Design the hinge between a survey drone's stabiliser and its elevator. The hinge line is straight and 544 mm long, just under the upper skins, which are 0.8 mm plastic. The gap between the two surfaces is 1 mm. The elevator is 542.4 mm long, centred in its bay, and moves 20° up and down.

A control rod, 18 mm off centre, can pull or push 70 N across the hinge line. The hinge must add little friction and leave no wide gap for air. It sees rain, sunlight at the gap and -20 to 40 °C. Production is 100 aircraft a year, with one hinge each.

Separate pin hinges would need several axes lined up along half a metre of thin skin. A single aramid tape bonded under both skins forms one axis and covers the gap as well.

The tape is 12 mm wide. With 1 mm free in the gap, 5.5 mm is left for adhesive on each side. Even if only 50 mm of its length near the rod took the full 70 N, the bond would see 70 / (50 x 5.5) = 0.25 MPa.

Turning 20° within the 1 mm gap means a bend radius of about 3 mm. Woven tape 0.5 mm thick follows that easily, provided the adhesive stays out of the gap. Sunlight weakens aramid, so the strip that shows there needs regular inspection.

I cut it 540 mm long, 2 mm short of the bay at each end. It then also stops just inside the elevator's ends and cannot rub there. Laser cutting makes the plain strip without a die.

CAD program (CadQuery, mm):

```python
"""Elevator hinge."""

import cadquery as cq

ELEVATOR_HALF = 272
STRIP_W = 12
STRIP_T = 0.5

strip = cq.Workplane("XY").box(2 * ELEVATOR_HALF - 4, STRIP_W, STRIP_T, centered=(True, True, False))

result = strip
```
